This layer of a small waterproof servo separates motor from gears and places every axis. Millimetres: x from the middle of the 41 x 20 body, z up from the lower joint.
- Joints at z 0 and 3.7, with 0.6 seal cords. M2 screws pass at (±18, ±7.5); M1.6 thread-forming screws from above pass through cover posts of radius 1.6 at (3.4, ±8) and end in this layer, at z 0.8. Centre the cover on the output.
- Case slot below: x 8.5, 16.8 across, 1.5 deep.
- Motor, x -10: 17.4 across, face z 2.9, boss 5 x 1, M1.6 screws y ±6, pinion 4.7 across to z 5.85.
- Above it, a fixed 1.97 pin; its gear, bored 8.4, rests at z 9.1.
- Shaft bush, x -1: 4.4 x 1, under a flange 5 x 0.25 that rests on this layer. Its wheel, radius 7.25, z 4.25-5.25, meshes with the motor pinion.
- Output, x 10: bearing 10 x 3 from z 0.7, 198 N. Sensor below: 9 across, top z -0.5 with a collar 4 x 0.8 on it, ears z -4.3, screws (8.5, ±6.2).
- Stop the output's dog (radius 7.6, 18° wide, z 4.25-7.1) at ±100°, 1.57 N m.
- 5,000 yearly.

All the axes stand in one piece, so one mould sets their distances at the foot. Glass-filled PA6, injection moulded, makes the seats, posts and stops together.

The pin has to stand above a turning pinion, so a bridge 7.6 mm across rises over it, with a 5.05 mm hole inside. One side is cut flat 1.5 mm from the axis. There the wheel reaches the pinion, with 0.25 mm to spare. The pin's seat is 1.95 mm wide and 2.25 mm deep, a light press.

Round the output a wall of 8.8 mm radius bears on the cover's two posts. With a rib that the cover needs opposite them, it centres the cover. The same wall ends in two solid lugs. The dog meets them with 1.57 N m / 6.45 mm = 243 N on 5.9 mm², or 41 MPa.

The bearing seat is 9.94 mm, a light press. Two posts carry the sensor's ears, and a tongue on each enters the case's slot to set the deck's angle. A spigot on top and a rim below hold the seal cords.

The model, in CadQuery:

```python
"""Gear deck. Heights here are 20.3 more than in the brief, whose z 0, the lower joint, is DECK_Z."""

import math
import cadquery as cq

LENGTH, WIDTH, CORNER_R = 41, 20, 1.8
DECK_Z = 20.3
COVER_Z = 24
WALL, DRAFT, LEAD_IN = 1.15, 0.6, 0.3
FIT = 0.05  # play a side where one layer locates the next
OUTPUT_X = 10
CASE_SCREW_PITCH = (36, 15)
CASE_SCREW = (2, 30)
TOP_SCREW_X = 3.4
TOP_SCREW_Y = 8
TOP_SCREW = (1.6, 15)
SMALL_SCREW_D = 1.6
SENSOR_SCREW_L = 4
SCREW_PLAY, PILOT_RATIO = 0.2, 0.8
POST_R, SIDE_POST_R, POST_BLEND = 1.9, 1.6, 1
SEAM_W, SEAM_CHAMFER = 0.15, 0.2
GLAND_W = 0.7
GLAND_H = 0.45
RIM_T = 0.4
SPIGOT_R = 1.4
RIM_H, SPIGOT_INSET = GLAND_H - SEAM_W, RIM_T + GLAND_W
SHIFT = 0.35
MID_PINION, MID_WHEEL = (0.4, 12, SHIFT), (0.4, 33, -SHIFT)
LAST_PINION, LAST_WHEEL = (0.5, 12, SHIFT), (0.5, 32, -SHIFT)
CENTRE_X = OUTPUT_X - LAST_WHEEL[0] * (LAST_PINION[1] + LAST_WHEEL[1]) / 2
MOTOR_X = CENTRE_X - MID_WHEEL[0] * (MID_PINION[1] + MID_WHEEL[1]) / 2
SHAFT_D = 1.97
PRESS = 0.02
EDGE_BREAK = 0.1
FIRST_FACE = 1
BELL_H = 5
BELL_WEB = 1.5
GEAR_GAP = 0.35
DECK_BUSH = (4.4, 1)
DECK_BUSH_FLANGE = (5, 0.25)
PLATE_Z = 24.3
FIRST_Z = PLATE_Z + DECK_BUSH_FLANGE[1]
STEPPED_Z = FIRST_Z + FIRST_FACE + GEAR_GAP
BRIDGE_Z = STEPPED_Z + BELL_H - BELL_WEB
LOWER_BEARING, LOWER_BEARING_Z = (6, 10, 3, 0.5), 21  # MR106ZZ, 218 N static
SEAT_PRESS = 0.06
SEAT_RELIEF = 0.25
STOP = 100
DOG_ANGLE = 18
LUG_R = 5.3
LUG_END = 134
PILOT_TOP, PILOT_BORE_R, PILOT_CRUSH, PILOT_RIB_R, PLATE_PLAY = 27.1, 7.85, 0.02, 0.8, 0.2
PILOT_R = math.hypot(OUTPUT_X - TOP_SCREW_X, TOP_SCREW_Y) - SIDE_POST_R
PILOT_RIB_X = OUTPUT_X + PILOT_R + PILOT_RIB_R
KEY_X, KEY_SIZE = -13.5, (2.4, 1, 2)
MOTOR_D = 17.4
MOTOR_TOP = 23.2
MOTOR_BOSS = (5, 1)
MOTOR_SCREW_Y = 6
SENSOR_D = 9
SENSOR_H = 3.8
SENSOR_COLLAR = (4, 0.8)
SENSOR_TOP = 19.8
SENSOR_EAR = (-1.5, 6.2)  # off its middle, so that it fits one way round only
CEILING_Z = 23
HAUNCH = 0.8
BRIDGE_D, BRIDGE_WALL_Z, BRIDGE_CEILING, BRIDGE_FLAT, PIN_SEAT_Z = 7.6, 27.8, 26.45, 1.5, 27.15
POST_W, POST_Y = 3.4, 7.8
REGISTER, TONGUE_H = (7, 16.8, 1.5), 1.2  # the case's slot as (along x, across y, depth), and the height of the tongues that enter it
UP = (True, True, False)
CASE_SCREWS = [(i * CASE_SCREW_PITCH[0] / 2, j * CASE_SCREW_PITCH[1] / 2) for i in (-1, 1) for j in (-1, 1)]
TOP_SCREWS = [(TOP_SCREW_X, j * TOP_SCREW_Y) for j in (-1, 1)]
MOTOR_SCREWS = [(MOTOR_X, j * MOTOR_SCREW_Y) for j in (-1, 1)]
SENSOR_SCREWS = [(OUTPUT_X + SENSOR_EAR[0], j * SENSOR_EAR[1]) for j in (-1, 1)]
SENSOR_Z = SENSOR_TOP - SENSOR_H


def level(z, x=0):
    return cq.Workplane("XY", origin=(x, 0, z))


def drafted(outline, start_z, end_z):
    """A prism that has this outline at start_z and narrows by the mould's draft toward end_z."""
    return level(start_z).placeSketch(outline).extrude(end_z - start_z, taper=DRAFT)


def sector(inner, outer, height, angle, drafted_outside=False):
    """A piece of a ring that stands on z = 0 and is centred on +X."""
    lean = height * math.tan(math.radians(DRAFT)) * drafted_outside
    return (
        cq.Workplane("XZ")
        .polyline([(inner, 0), (outer, 0), (outer - lean, height), (inner, height)])
        .close()
        .revolve(angle, (0, 0, 0), (0, 1, 0))
        .rotate((0, 0, 0), (0, 0, 1), -angle / 2)
    )


def socket(x, radius, mouth_z, end_z, lead_in):
    """A round hole's volume on y = 0, flared by the lead-in at mouth_z."""
    flare_z = mouth_z + math.copysign(lead_in, end_z - mouth_z)
    return (
        cq.Workplane("XZ", origin=(x, 0, 0))
        .polyline([(0, mouth_z), (radius + lead_in, mouth_z), (radius, flare_z), (radius, end_z), (0, end_z)])
        .close()
        .revolve(360, (0, 0, 0), (0, 1, 0))
    )


def case_outline(inset=0.0):
    return cq.Sketch().rect(LENGTH - 2 * inset, WIDTH - 2 * inset).vertices().fillet(CORNER_R - inset)


def spigot_outline():
    """The spigot on which a case seal is stretched."""
    return cq.Sketch().rect(LENGTH - 2 * SPIGOT_INSET, WIDTH - 2 * SPIGOT_INSET).vertices().fillet(SPIGOT_R)


def mouth(inset, start_z, end_z):
    """The inside of a moulded layer, less its screw posts."""
    x, y = LENGTH / 2 - WALL - inset, WIDTH / 2 - WALL - inset
    post_r, side_r, blend = POST_R + inset, SIDE_POST_R + inset, POST_BLEND - inset
    screw_x, screw_y = CASE_SCREW_PITCH[0] / 2, CASE_SCREW_PITCH[1] / 2
    post_x, post_y = screw_x - post_r, screw_y - post_r
    # centre of a side post's blend, from the post's axis, and where the two arcs meet
    blend_y = y - blend - TOP_SCREW_Y
    blend_x = math.sqrt((side_r + blend) ** 2 - blend_y**2)
    share = side_r / (side_r + blend)
    meet_x, meet_y = blend_x * share, TOP_SCREW_Y + blend_y * share
    return (
        level(start_z)
        .moveTo(x, 0)
        .lineTo(x, post_y - blend)
        .tangentArcPoint((x - blend, post_y), relative=False)
        .lineTo(screw_x, post_y)
        .tangentArcPoint((post_x, screw_y), relative=False)
        .lineTo(post_x, y - blend)
        .tangentArcPoint((post_x - blend, y), relative=False)
        .lineTo(TOP_SCREW_X + blend_x, y)
        .tangentArcPoint((TOP_SCREW_X + meet_x, meet_y), relative=False)
        .tangentArcPoint((TOP_SCREW_X - meet_x, meet_y), relative=False)
        .tangentArcPoint((TOP_SCREW_X - blend_x, y), relative=False)
        .lineTo(blend - post_x, y)
        .tangentArcPoint((-post_x, y - blend), relative=False)
        .lineTo(-post_x, screw_y)
        .tangentArcPoint((-screw_x, post_y), relative=False)
        .lineTo(blend - x, post_y)
        .tangentArcPoint((-x, post_y - blend), relative=False)
        .lineTo(-x, 0)
        .close()
        .extrude(end_z - start_z)
        .mirror("XZ", union=True)
    )


def deck_room(mount):
    """What is hollowed out of the deck from below."""
    room = mouth(FIT, DECK_Z, CEILING_Z).faces(">Z").edges().chamfer(HAUNCH)
    motor_seat = (
        level(DECK_Z, MOTOR_X)
        .circle(MOTOR_D / 2 + FIT)
        .extrude(MOTOR_TOP - DECK_Z)
        .faces(">Z")
        .edges()
        .chamfer(HAUNCH)
    )
    rim = level(DECK_Z - RIM_H).placeSketch(case_outline(RIM_T)).extrude(RIM_H)
    screw_pilots = (
        level(SENSOR_Z)
        .pushPoints(SENSOR_SCREWS)
        .circle(SMALL_SCREW_D * PILOT_RATIO / 2)
        .extrude(SENSOR_SCREW_L + 0.1)
    )
    return (
        room.union(motor_seat)
        .union(rim)
        .cut(mount)
        .union(socket(MOTOR_X, MOTOR_BOSS[0] / 2 + FIT / 2, MOTOR_TOP, BRIDGE_CEILING, LEAD_IN))
        .union(socket(OUTPUT_X, SENSOR_COLLAR[0] / 2 + FIT, SENSOR_TOP, LOWER_BEARING_Z - SEAT_RELIEF, LEAD_IN))
        .union(screw_pilots)
    )


def sensor_mount():
    """The lower bearing's boss and two posts, which carry the sensor. A tongue on each post enters the register of the centre case to clock the deck."""
    x, inner, boss_r = SENSOR_SCREWS[0][0], SENSOR_D / 2 + 0.2, LOWER_BEARING[1] / 2 + WALL
    posts = (
        cq.Sketch()
        .push([(x, j * (inner + POST_Y) / 2) for j in (-1, 1)])
        .rect(POST_W, POST_Y - inner)
        .reset()
        .vertices()
        .fillet(HAUNCH)
    )
    tongues = (
        level(DECK_Z - TONGUE_H, x)
        .box(POST_W - 2 * HAUNCH, REGISTER[1] - 2 * FIT, TONGUE_H, centered=UP)
        .faces("<Z")
        .edges("|X")
        .chamfer(LEAD_IN)
        .cut(level(DECK_Z - TONGUE_H, x).box(POST_W, 2 * SENSOR_EAR[1], TONGUE_H, centered=UP))
    )
    rib = level(DECK_Z, x).rect(POST_W + 0.2, WIDTH - 2 * HAUNCH).extrude(CEILING_Z - DECK_Z, taper=-DRAFT)
    boss = cq.Solid.makeCone(boss_r, boss_r + FIT, CEILING_Z - SENSOR_TOP, cq.Vector(OUTPUT_X, 0, SENSOR_TOP), cq.Vector(0, 0, 1))
    return tongues.union(drafted(posts, DECK_Z, SENSOR_Z)).union(rib).union(cq.Workplane(obj=boss))


def deck_pilot():
    """A wall round the output axis that centres the cover. It ends in the two lugs that stop the output gear's dog."""
    outer, high, lug_start = PILOT_R + PILOT_CRUSH, PILOT_TOP - COVER_Z, STOP + DOG_ANGLE / 2
    return (
        sector(LUG_R, outer, high, 2 * LUG_END, drafted_outside=True)
        .faces(">Z")
        .edges(cq.selectors.RadiusNthSelector(-1))
        .chamfer(LEAD_IN)
        .cut(sector(LUG_R - 1, PILOT_BORE_R, high, 2 * lug_start))
    )


def deck_keys():
    """Two blocks that clock the cover by its side walls."""
    long, thick, high = KEY_SIZE
    outer = WIDTH / 2 - WALL - FIT
    return (
        level(COVER_Z)
        .pushPoints([(KEY_X, j * (outer - thick / 2)) for j in (-1, 1)])
        .box(long, thick, high, centered=UP)
        .faces(">Z")
        .edges("<Y or >Y")
        .chamfer(LEAD_IN)
    )


_, outside, _, ring_t = LOWER_BEARING
mount = sensor_mount()

# skirt, seal spigot, and the plate, notched for the cover's rib
deck = drafted(case_outline(), DECK_Z - RIM_H, COVER_Z - GLAND_H).faces(">Z").edges().chamfer(SEAM_CHAMFER)
spigot = level(DECK_Z).placeSketch(spigot_outline()).extrude(COVER_Z - DECK_Z)
plate = mouth(PLATE_PLAY, COVER_Z, PLATE_Z).cut(
    level(COVER_Z, PILOT_RIB_X).circle(PILOT_RIB_R + PLATE_PLAY).extrude(PLATE_Z - COVER_Z)
)
deck = (
    deck.union(spigot)
    .union(plate)
    .union(mount)
    .union(deck_keys())
    .union(deck_pilot().translate((OUTPUT_X, 0, COVER_Z)))
)

# bridge over the motor pinion, open toward the first wheel
flat_y = math.sqrt((BRIDGE_D / 2) ** 2 - BRIDGE_FLAT**2)
bridge = (
    level(PLATE_Z, MOTOR_X)
    .moveTo(BRIDGE_FLAT, flat_y)
    .threePointArc((-BRIDGE_D / 2, 0), (BRIDGE_FLAT, -flat_y))
    .close()
    .extrude(BRIDGE_WALL_Z - PLATE_Z, taper=DRAFT)
)
pin_boss = level(BRIDGE_CEILING, MOTOR_X).circle(MOTOR_BOSS[0] / 2 - FIT).extrude(BRIDGE_Z - BRIDGE_CEILING)
deck = deck.union(bridge).union(pin_boss).cut(deck_room(mount))

# seats of the gear pin, the bush and the lower bearing, and the through holes
for x, diameter, floor, top, lead_in in (
    (MOTOR_X, SHAFT_D - PRESS, PIN_SEAT_Z, BRIDGE_Z, LEAD_IN),
    (CENTRE_X, DECK_BUSH[0] - SEAT_PRESS, DECK_Z, PLATE_Z, EDGE_BREAK),
    (OUTPUT_X, outside - SEAT_PRESS, LOWER_BEARING_Z, PLATE_Z, LEAD_IN),
):
    deck = deck.cut(socket(x, diameter / 2, top, floor, lead_in))
deck = deck.cut(level(LOWER_BEARING_Z - SEAT_RELIEF, OUTPUT_X).circle(outside / 2 - ring_t).extrude(SEAT_RELIEF))
for points, diameter in (
    (CASE_SCREWS, CASE_SCREW[0] + SCREW_PLAY),
    (TOP_SCREWS, TOP_SCREW[0] * PILOT_RATIO),
    (MOTOR_SCREWS, SMALL_SCREW_D + SCREW_PLAY),
):
    deck = deck.cut(level(SENSOR_Z).pushPoints(points).circle(diameter / 2).extrude(BRIDGE_Z - SENSOR_Z))

result = deck
```
